Design the hood of a small filming drone, which covers the electronics and holds the camera; origin mid rotor square, x forward, z up from the ground. The camera head, 19 mm wide and 20 mm tall, has an M2 thread in each side on a cross axis at x = 40, z = 40.2, must hold any tilt from 15 to 35 degrees up and stop at 40; its two 9.6 mm lenses sit 5 mm above and below that axis and reach 11.2 mm ahead. The hood stands on lugs at (54.4, ±6.4, 19.3), with 2 mm screws from below, and on a bridge at (-18.4, 0, 28.5), with a 1.7 mm screw from above; it clears 29 mm square boards centred at x = 6, studs there up to z = 42.4 and blades up to z = 24, lets out 4.1 W of heat and two aerials at the tail, and is needed 10,000 times a year.

PP suits a shell that hits things first, and injection moulding gives its curved skin at this volume. The wall is 1.1 mm.

The cheeks are the camera bracket. Inside each, a pad reaches in to the head's flank at y = ±9.5, and outside a 4.6 mm boss seats the screw, so the screws squeeze the head and friction holds the tilt. The lens opening, about 12 mm wide, runs from the nose back over the roof to x = 39.5, so the upper lens can swing up. A ribbed lip behind it meets that lens at 40 degrees.

The hem rises to about z = 41 beside the boards, and with the cheek windows and ten 3.1 mm roof vents it lets air through. A forked tail frees the aerials. The front legs have 1.6 mm pilot holes; the rear leg is a well with the screw's head on its 1.1 mm floor.

Hem, windows and screw holes face sideways, so the mould has a slide on each side.

CAD program (CadQuery, mm):

```python
"""Canopy."""

import cadquery as cq
from math import atan2, cos, degrees, hypot, radians, tan

DRAFT, SHUT_OFF = tan(radians(1)), tan(radians(3))
RING_Z = 19.3
FOOT_X = 54.4
FOOT_Y = 6.4
CLEAR_17 = 1.9
PILOT_2 = 1.6
CLEAR_2 = 2.2
BOARD_HOLES = 26
POST_AT = BOARD_HOLES * cos(radians(45))
CARRIER_TOP = 28.5
PIVOT_X = 40
PIVOT_Z = 40.2
CAMERA_W = 19
WALL, GROOVE_DEPTH, FLANK_LEAN = 1.1, 0.35, 0.03
CANOPY = [(-47.5, 39.2, 5.3, 1.6), (-39, 38.3, 7.9, 2.6), (-30, 39.6, 10.6, 4), (-18, 43.2, 14, 5.3), (-6, 47.4, 16.1, 6), (6, 51, 17, 6.2),
          (16, 53.4, 16.4, 5.4), (24, 55.1, 14.7, 4.4), (32, 56, 12.9, 4.6), (39, 56, 11.5, 4.8), (45, 54.3, 10.4, 4.4), (50, 48.6, 9.2, 4.2),
          (53.8, 39, 7.9, 4), (56.7, 27.5, 6.4, 3)]
HEM = [(-47, 37.9), (-41.4, 35.6), (-35.5, 33.1), (-27, 31.3), (-18, 31.7), (-7.7, 33.3), (-1.1, 36.4), (2.7, 39.5), (6, 41.1), (10.5, 40.9), (16.7, 38.1),
       (21.7, 35.9), (27.7, 34.7), (37, 34.4), (42.1, 32.2), (45, 31), (48.3, 28.9), (51, 26), (52, 22.5)]
FLANK_FROM = 3.4
CHEEK_WINDOWS = [  # corners as x, z
    [(23.6, 50), (34.6, 51), (42.9, 47), (41, 44.3), (37.4, 42), (36.7, 37.9), (33.8, 38)],
    [(37.2, 51.1), (40, 51.4), (40.5, 49.1)],
    [(45.4, 43.1), (48.4, 43.4), (52, 33.6), (51.6, 31.4), (47, 33), (42.3, 36.3)]]
WINDOW_CORNERS = (1, 0.25, 1.3)
CREASE, BROW_LINE = [(24, 48.6), (21.5, 35)], [(44.2, 50.9), (46.4, 49.3), (48, 47.2)]
BROW_SLIT = [(29.6, 6.4), (35.5, 6.4), (40, 7.3), (43.2, 8.7), (39.5, 9), (34, 8.3)]
BROW_DISH = [(27, 5.7), (35.5, 5.6), (40, 6.8), (39, 8.2), (33.5, 8.9)]
VENTS = [(12.5, 8.7, 3.1), (7.4, 8.8, 3.1), (15, 13.2, 3.1), (10.2, 13.4, 3.1), (5.4, 13.6, 3.1), (-31.8, 6.7, 2), (-29.4, 4.7, 1.4),
         (-19, 9.6, 1.8), (-20.4, 6.7, 1.5), (-17, 7.3, 1.4), (-18.2, 4.5, 1.2), (-14.4, 5.1, 1.5)]
OVAL_AT, OVAL = (-7.3, 8.6), (2.6, 1.8)
SCOOP_X, SCOOP, SCOOP_RAMP = 20.9, (3.8, 10.4), 25.6
SPINE_SLOTS, SPINE_SLOT = (3.3, -2.2, -8), (1, 2.6)
GROOVES = [([(10.3, 0), (16.4, 10.3)], 0.7), ([(17.6, 10), (23.2, 10.2)], 1.2), ([(10.3, 0), (5.6, 3.6), (3, 9.9)], 0.7), ([(2.2, 10.2), (-4, 11)], 1.2),
           ([(2.6, 1), (-0.2, 4.4)], 0.8), ([(-2.9, 1), (-5.9, 4.5)], 0.8), ([(-8.7, 1), (-11.8, 4.1)], 0.8)]
TAIL_SLOT = [(-19, 1), (-24, 2.1), (-33, 2.7), (-42, 3.4), (-49, 4.7)]
LENS_OPENING_W, LENS_OPENING_X, LENS_OPENING_Z = 12.2, 39.5, 30.8
ARCH = [(6.3, 18), (6.2, 22), (3.6, 26.6), (0, 28.8)]
LEG_R, LEG_TOP, FOOT_R, FOOT_T, LEG_BORE = 2.3, 36, 2.7, 1.1, 6
PAD_W, PAD_DRAFT, PIVOT_BOSS_D, PIVOT_BOSS_Y = 4.2, 0.6, 4.6, 12.1
TILT_STOP, TILT_STOP_RIB, TILT_STOP_Z = (1.1, 6), 4.5, 52.6  # ribbed lip that the upper lens meets
WELL_R, WELL_BORE_R = 2.6, 1.75  # rear leg, screwed through its floor


def both_sides(points):
    """A half outline in (x, y), closed by its mirror image."""
    return points + [(x, -y) for x, y in reversed(points) if y]


def about_middle(slot):
    """Heights and half widths, as a closed outline in (y, z)."""
    return [(y, z) for z, y in both_sides(slot)]


def evened(rows, count):
    """Rows at even steps along the spine, on curves that pass through the given rows without overshoot."""
    steps = [hypot(b[0] - a[0], b[1] - a[1]) for a, b in zip(rows, rows[1:])]
    rates = [[(v - u) / h for u, v in zip(a, b)] for a, b, h in zip(rows, rows[1:], steps)]
    slopes = [rates[0], *([2 * p * q / (p + q) if p * q > 0 else 0 for p, q in zip(a, b)] for a, b in zip(rates, rates[1:])), rates[-1]]
    out = []
    for i in range(count):
        s, k = i * sum(steps) / (count - 1), 0
        while k < len(steps) - 1 and s > steps[k]:
            s, k = s - steps[k], k + 1
        t, h = s / steps[k], steps[k]
        out.append([(1 + 2 * t) * (1 - t) ** 2 * a + t * (1 - t) ** 2 * h * p + t * t * (3 - 2 * t) * b + t * t * (t - 1) * h * q
                    for a, b, p, q in zip(rows[k], rows[k + 1], slopes[k], slopes[k + 1])])
    return out


def cone(low_r, high_r, height, at, along=(0, 0, 1)):
    """A cone that starts at a point with its first radius."""
    return cq.Solid.makeCone(low_r, high_r, height, cq.Vector(*at), cq.Vector(*along))


def canopy_body(depth=0.0):
    """The canopy as a full body, or what lies more than depth under its skin: an arched roof, round shoulders and leaning flanks."""
    rows, sections, roof, blend = evened(CANOPY, 24), [], 0.85, 2.5
    for k, (x, top, half, drop) in enumerate(rows):
        before, after = rows[max(k - 1, 0)], rows[min(k + 1, len(rows) - 1)]
        run, rise, widening = (b - a for a, b in zip(before[:3], after[:3]))
        shift = depth * rise / hypot(run, rise)
        inner = half + shift * widening / run - depth * hypot(1, widening / run)
        x, top, drop = x + shift - depth * (k == 0), top - depth * run / hypot(run, rise), drop * (inner / half) ** 1.2
        eave, knee, low = top - drop * roof ** 2, top - drop * (2 * roof - roof ** 2), RING_Z - depth
        foot = inner + FLANK_LEAN * (knee - low)
        flank = inner + FLANK_LEAN * (blend - depth)
        edges = [cq.Edge.makeBezier([cq.Vector(x, -inner * roof, eave), cq.Vector(x, 0, 2 * top - eave), cq.Vector(x, inner * roof, eave)]),
                 cq.Edge.makeLine(cq.Vector(x, foot, low), cq.Vector(x, -foot, low))]
        for s in (1, -1):
            shoulder = cq.Vector(x, s * flank, knee - blend + depth)
            edges += [cq.Edge.makeBezier([cq.Vector(x, s * inner * roof, eave), cq.Vector(x, s * inner, knee), shoulder]),
                      cq.Edge.makeLine(shoulder, cq.Vector(x, s * foot, low))]
        sections.append(cq.Wire.assembleEdges(edges))
    return cq.Workplane(obj=cq.Solid.makeLoft(sections))


def canopy_outside():
    """The skin with the two legs, their feet and the seats of the camera screws."""
    outside = canopy_body()
    for y in (FOOT_Y, -FOOT_Y):
        foot = cq.Workplane("XY", origin=(FOOT_X, y, RING_Z)).circle(FOOT_R).extrude(FOOT_T)
        leg = (
            cq.Workplane("XY", origin=(FOOT_X, y, RING_Z + FOOT_T / 2))
            .circle(LEG_R)
            .workplane(offset=LEG_TOP - RING_Z - FOOT_T / 2)
            .moveTo(-1.2, 0)
            .circle(0.8)
            .loft()
        )
        outside = outside.union(foot).union(leg)
    boss = cq.Workplane("XZ", origin=(PIVOT_X, 0, PIVOT_Z)).cylinder(2 * PIVOT_BOSS_Y, PIVOT_BOSS_D / 2)
    return outside.union(boss)


def canopy_room():
    """The hollow, less what hangs into it from the roof: leg bosses, camera pads, tilt stop and the rear leg."""
    room = canopy_body(WALL)
    for y in (FOOT_Y, -FOOT_Y):
        room = room.cut(cone(LEG_R - 0.35, LEG_R, 30, (FOOT_X, y, RING_Z - 2)))
        room = room.cut(cone(LEG_R - 0.3, LEG_R - 0.3 + 16 * SHUT_OFF, 16, (FOOT_X, y, LENS_OPENING_Z - 2)))
    room = room.cut(cone(WELL_R, WELL_R + 20 * SHUT_OFF, 20, (-POST_AT, 0, CARRIER_TOP)))
    pad_y = (CAMERA_W + 4 + PAD_W * tan(radians(PAD_DRAFT))) / 2
    spread = 2 * 16 * tan(radians(PAD_DRAFT))
    for y in (pad_y, -pad_y):
        pad = (
            cq.Workplane("XY", origin=(PIVOT_X, y, PIVOT_Z - PAD_W / 2))
            .rect(PAD_W, 4)
            .workplane(offset=16)
            .rect(PAD_W + spread, 4 + spread)
            .loft(ruled=True)
        )
        room = room.cut(pad)
    stop_x = LENS_OPENING_X - TILT_STOP[0] / 2
    lip = cq.Workplane("XY", origin=(stop_x, 0, TILT_STOP_Z)).box(*TILT_STOP, 4, centered=(True, True, False))
    rib = cq.Workplane("XY", origin=(stop_x - TILT_STOP_RIB / 2, 0, TILT_STOP_Z)).box(TILT_STOP_RIB, WALL, 4, centered=(True, True, False))
    return room.cut(lip).cut(rib)


def stroke(flat, points, width, height):
    """A band of that width along a line, with round ends, raised from a workplane."""
    band = flat
    for a, b in zip(points, points[1:]):
        length, angle = hypot(b[0] - a[0], b[1] - a[1]), degrees(atan2(b[1] - a[1], b[0] - a[0]))
        slot = flat.moveTo((a[0] + b[0]) / 2, (a[1] + b[1]) / 2).slot2D(length + width, width, angle).extrude(height)
        band = band.union(slot)
    return band


def roof_cuts():
    """What opens the canopy from above: vents, slits, scoop, tail fork, lens opening and the rear leg's well."""
    above = cq.Workplane("XY", origin=(0, 0, CARRIER_TOP + 4))
    vents = above
    for x, y, d in VENTS:
        vents = vents.moveTo(x, y).circle(d / 2)
    cuts = (
        vents.moveTo(*OVAL_AT).ellipse(*OVAL)
        .spline(BROW_SLIT[:4])
        .spline([*BROW_SLIT[3:], BROW_SLIT[0]])
        .close()
        .extrude(28)
        .mirror("XZ", union=True)
    )
    scoop = above.moveTo(SCOOP_X, 0).rect(*SCOOP).extrude(28).edges("|Z").fillet(0.6)
    spine = above.pushPoints([(x, 0) for x in SPINE_SLOTS]).rect(*SPINE_SLOT).extrude(28).edges("|Z").fillet(0.4)
    tail = above.polyline(both_sides(TAIL_SLOT)).close().extrude(28)
    well = cone(WELL_BORE_R, WELL_BORE_R + 30 * DRAFT, 30, (-POST_AT, 0, CARRIER_TOP + WALL))
    screw = cq.Workplane("XY", origin=(-POST_AT, 0, CARRIER_TOP + WALL)).cylinder(2 * WALL + 1, CLEAR_17 / 2)
    return cuts.union(scoop).union(spine).union(tail).union(well).union(screw).union(lens_opening())


def lens_opening():
    outline = about_middle([(LENS_OPENING_Z, LENS_OPENING_W / 2 - 0.2), (LENS_OPENING_Z + 29, LENS_OPENING_W / 2 + 0.1)])
    front = (
        cq.Workplane("YZ", origin=(LENS_OPENING_X - 1, 0, 0))
        .polyline(outline).close()
        .extrude(22)
        .edges("|X").edges("<Z")
        .fillet(LENS_OPENING_W / 2 - 1)
    )
    return (
        cq.Workplane("XY", origin=(LENS_OPENING_X + 15, 0, LENS_OPENING_Z - 1))
        .slot2D(30, LENS_OPENING_W + 0.4)
        .extrude(30)
        .intersect(front)
    )


def roof_grooves():
    """Chevrons and panel lines on the spine, the dishes round the brow slits and the ramp ahead of the scoop."""
    flat = cq.Workplane("XY", origin=(0, 0, PIVOT_Z))
    grooves = flat.polyline(BROW_DISH).close().extrude(20)
    for points, width in GROOVES:
        grooves = grooves.union(stroke(flat, points, width, 20))
    ramp = flat.polyline(both_sides([(SCOOP_RAMP, SCOOP[1] / 2 - 2), (SCOOP_X + 1, SCOOP[1] / 2 - 0.3)])).close().extrude(20)
    return grooves.mirror("XZ", union=True).union(ramp).cut(canopy_body(GROOVE_DEPTH))


def flank_cuts(side):
    """What opens one flank: all below the hem, three windows and the camera screw's hole; and the crease behind the cheek."""
    flank = cq.Workplane("XZ", origin=(0, side * FLANK_FROM, 0))
    creases = (
        stroke(flank, CREASE, 0.5, -side * 20)
        .union(stroke(flank, BROW_LINE, 0.6, -side * 20))
        .cut(canopy_body(GROOVE_DEPTH))
    )
    cuts = (
        flank.spline(HEM)
        .polyline([HEM[-1], (HEM[-1][0] - 0.5, RING_Z + 2), (HEM[-1][0] - 0.5, RING_Z - 2), (HEM[0][0] - 3, RING_Z - 2),
                   (HEM[0][0] - 3, HEM[0][1] + 3), (HEM[0][0], HEM[0][1] + 3)])
        .close()
        .extrude(-side * 20)
    )
    for corners, radius in zip(CHEEK_WINDOWS, WINDOW_CORNERS):
        cuts = cuts.union(flank.polyline(corners).close().extrude(-side * 20).edges("|Y").fillet(radius))
    screw = cone(CLEAR_2 / 2 - 0.07, CLEAR_2 / 2 + 0.07, 8, (PIVOT_X, side * (CAMERA_W / 2 - 4), PIVOT_Z), (0, side, 0))
    return cuts.union(screw).union(creases)


def underside_cuts():
    """The arch between the legs and the pilot holes in the feet."""
    left = [(-y, z) for y, z in ARCH]
    cuts = (
        cq.Workplane("YZ", origin=(FOOT_X - 5, 0, 0))
        .moveTo(*ARCH[0])
        .lineTo(*ARCH[1])
        .threePointArc(ARCH[2], ARCH[3])
        .threePointArc(left[2], left[1])
        .lineTo(*left[0])
        .close()
        .extrude(9)
    )
    for y in (FOOT_Y, -FOOT_Y):
        cuts = cuts.cut(cone(LEG_R - 0.25, LEG_R - 0.05, 12, (FOOT_X, y, RING_Z - 2)))
    for y in (FOOT_Y, -FOOT_Y):
        cuts = cuts.union(cone(PILOT_2 / 2, PILOT_2 / 2 - 0.08, LEG_BORE + 1, (FOOT_X, y, RING_Z - 1)))
    return cuts


canopy = canopy_outside().cut(roof_grooves()).cut(canopy_room()).cut(roof_cuts())
for side in (1, -1):
    canopy = canopy.cut(flank_cuts(side))
canopy = canopy.cut(underside_cuts())

result = canopy
```
